Behind the spinning brush of a robot vacuum, a rigid scoop guides dirt up to the suction. The scoop stops short of the floor, and this part has to close the gap.

Datum: the floor under the brush's axis; y to the rear, z up.
- The scoop's face slopes at 45°, from (17.8, 5.6) up to (24.2, 12). It lies between closed ends 163.3 mm apart.
- The brush sweeps a radius of 20.5 mm about (0, 20) and must not touch this part.
- On a hard floor the part should nearly touch but not drag.
- The robot crosses 12 mm sills, and the part must yield and spring back.
- Grit, damp, traces of household oil.
- One per robot, 60,000 robots a year.

This is a plain strip of NBR sheet, 162 × 13 × 1 mm, cut on a steel-rule die. NBR withstands oil and damp. A flat strip is enough because the scoop already gives the 45° slope: the strip lies on its face and carries the slope on down to the floor.

About 6 mm of its width is glued to the scoop. The other 7 mm hangs free, which lets it fold at a sill and spring back.

Its lower edge ends 0.8 mm above the floor. A strip that reaches 1 mm further down the slope ends at 0.8 − 1 × sin 45° = 0.1 mm. That is less than the parts' tolerances, so on some robots it touches and drags, which the brief rules out.

At 1 mm thick it leaves 1.3 mm to the brush. At 162 mm long it has about 0.7 mm to each closed end, so it can be placed without buckling.

The part in build123d (millimetres):

```python
"""Guard lip, drawn flat: y runs up the scoop's slope from 0.1 mm above the floor, and z = 0 is the side glued to the scoop."""

from build123d import *

DRAFT = 0.6
LIP_FOOT, LIP_W = 1, 13  # where its lower edge lies along y, 0.8 mm above the floor; its width
PLAN = Plane.XY


def plate(w, h, r=0, *spots):
    with BuildSketch() as s:
        with Locations(*(spots or [(0, 0)])):
            RectangleRounded(w, h, r) if r else Rectangle(w, h)
    return s.sketch


def pad(sketch, start, end, draft=DRAFT, on=PLAN, mode=Mode.ADD):
    """Extrudes a sketch from one height to another, narrowing by the draft as it goes."""
    way = on.z_dir * (1 if end > start else -1)
    faces = [on.offset(start).location * face for face in sketch.faces()]
    faces = [face if face.normal_at().dot(way) > 0 else -face for face in faces]
    return extrude(faces, amount=abs(end - start), taper=draft, mode=mode)


sketch = plate(162, LIP_W, 0.5, (0, LIP_FOOT + LIP_W / 2))
thickness = 1

with BuildPart() as p:
    pad(sketch, 0, thickness, 0)

result = p.part
```
